The outer body of a robotic mower floats on posts that bend on close-wound springs. Two rear posts stand on the case's deck, each on one of these parts. Datum: the post's axis at the deck, z up, in mm.

- Deck: two blind bosses, 19 ahead of the axis and 19 behind it, with 2.3 holes 8.6 deep. The deck itself must stay unpierced.
- Spring: bore 12, wire 2.5, its lower end at z 5.
- A metal ferrule is crimped round the spring's end. Its collar, 13 in bore, lies from z 3 to 5 and must be held against pulling off.
- Load: the ball on top of the post, at z 47, is pushed 10 in any direction with 26 N, at every collision.
- Rain and sun.
- Two per mower, so 120,000 a year.

Every collision bends this foot, so I want a plastic that bears many load cycles and doesn't swell in rain: acetal, moulded in one piece. It is a black grade stabilised against UV, for the sun makes plain acetal brittle.

A spigot of 12.08 mm fills the spring's 12 mm bore over 8 mm, with a chamfered tip to start it. Below it a 13 mm stem carries the ferrule's collar. A groove 0.4 mm deep at z 4 gives the crimp something to lock into.

A 6.5 mm core from below keeps the walls even. At the spigot's root, 26 N at a lever of 42 mm then cause 1,092 / 160 = 7 MPa. At the deck a push to the side is worst: the foot tips on the flange's edge, 16 mm from the axis, and presses there with 26 × 47 / 16 = 76 N. The two screws then hold 38 N each, and the flange bends beside the stem with 76 × 9.5 / 39 = 19 MPa. Acetal bears both, but not in a sharp corner. Without a radius where the stem meets the flange, the 19 MPa there can more than double at every collision. So that corner has a radius of 0.5 mm, which just fits under the ferrule's collar. It holds the peak to about 1.5 × 19 = 29 MPa, and acetal bears some 30 MPa a million times.

The flange is a 2.5 mm lozenge, 48 mm long, with a hole at each end for a 2.9 mm screw. The screws enter the blind bosses by 7 mm, so the deck stays closed.

The part in FreeCAD (millimetres):

```python
"""Post foot. Carries a rear post, and is screwed to the deck. Black acetal, stabilised against UV."""

import math
import FreeCAD as App
import Part
from FreeCAD import Vector

THIN = 2.5  # small mouldings
FINE_ROOT = 0.5  # inside radius between stem and flange; it ends where the ferrule's collar begins
DRAFT = 1
CLEAR = {2.9: 3.2, 3: 3.4, 3.5: 3.9, 4: 4.5, 4.2: 4.6}
POST_FOOT = 5
POST_SPIGOT = 12
POST_GRIP = 8
SPIGOT_R = POST_SPIGOT / 2 + 0.04
FERRULE_COLLAR = 2
CRIMP_GROOVE = (0.8, 0.4)  # width and depth; the ferrules' dents are left off
PLUNGER_D = 13
HALL_PITCH = 38


def slope(degrees):
    return math.tan(math.radians(degrees))


def outline(points, grow=0.0, z=0.0):
    """A closed outline through (x, y, corner radius), grown outward."""
    spots = [Vector(p[0], p[1], z) for p in points]
    sense = math.copysign(1, sum(a.cross(b).z for a, b in zip(spots, spots[1:] + spots[:1])))
    corners = []
    for before, here, after, point in zip(spots[-1:] + spots, spots, spots[1:] + spots[:1], points):
        a, b = (here - before).normalize(), (after - here).normalize()
        turn = math.atan2(a.cross(b).z, a.dot(b))
        right = Vector(a.y + b.y, -a.x - b.x, 0).normalize()
        here = here + right * (sense * grow / math.cos(turn / 2))
        r = max(point[2] + grow * math.copysign(1, turn * sense), 0.4) if point[2:] and point[2] else 0
        back = r * math.tan(abs(turn) / 2)
        corners.append((here - a * back, here - right * math.copysign(r / math.cos(turn / 2) - r, turn), here + b * back, r))
    edges = []
    for (start, mid, end, r), following in zip(corners, corners[1:] + corners[:1]):
        if r:
            edges.append(Part.Arc(start, mid, end).toShape())
        edges.append(Part.makeLine(end, following[0]))
    return Part.Wire(edges)


def prism(points, z0, z1, draft=DRAFT):
    """It has the outline at z0 and narrows toward z1; with a negative draft it widens."""
    return Part.makeLoft([outline(points, 0, z0), outline(points, -abs(z1 - z0) * slope(draft), z1)], True, True)


def peg(x, y, d, z0, z1, draft=DRAFT):
    """A round prism."""
    base, height = Vector(x, y, z0), z1 - z0
    if draft:
        return Part.makeCone(d / 2, d / 2 - height * slope(draft), height, base)
    return Part.makeCylinder(d / 2, height, base)


def turned(profile):
    """A profile of (radius, z, corner radius), turned about z."""
    face = Part.Face(outline(profile))
    face.rotate(Vector(0, 0, 0), Vector(1, 0, 0), 90)
    return face.revolve(Vector(0, 0, 0), Vector(0, 0, 1), 360)


def crimp_groove(z):
    """In a post's stem, under the middle of a ferrule's collar."""
    width, depth = CRIMP_GROOVE
    return turned([(PLUNGER_D / 2 - depth, z), (PLUNGER_D / 2 + depth, z - width), (PLUNGER_D / 2 + depth, z + width)])


def post_flange():
    end = HALL_PITCH / 2 + 5
    ears = [peg(0, side * HALL_PITCH / 2, CLEAR[2.9], 0, THIN, 0) for side in (1, -1)]
    return prism([(19.5, 0, 16), (3, end, 3), (-3, end, 3), (-19.5, 0, 16), (-3, -end, 3), (3, -end, 3)], 0, THIN).cut(ears)


r, stem, top = SPIGOT_R, PLUNGER_D / 2, POST_FOOT + POST_GRIP
post = turned([(0, 0), (stem + 1, 0), (stem + 1, THIN), (stem, THIN, FINE_ROOT), (stem, POST_FOOT), (r, POST_FOOT), (r, top - 1), (r - 0.6, top), (0, top)])
part = post_flange().fuse(post).removeSplitter()
part = part.cut([peg(0, 0, 6.5, 0, top - THIN), crimp_groove(POST_FOOT - FERRULE_COLLAR / 2)])

result = part.removeSplitter()
Part.show(result)
```
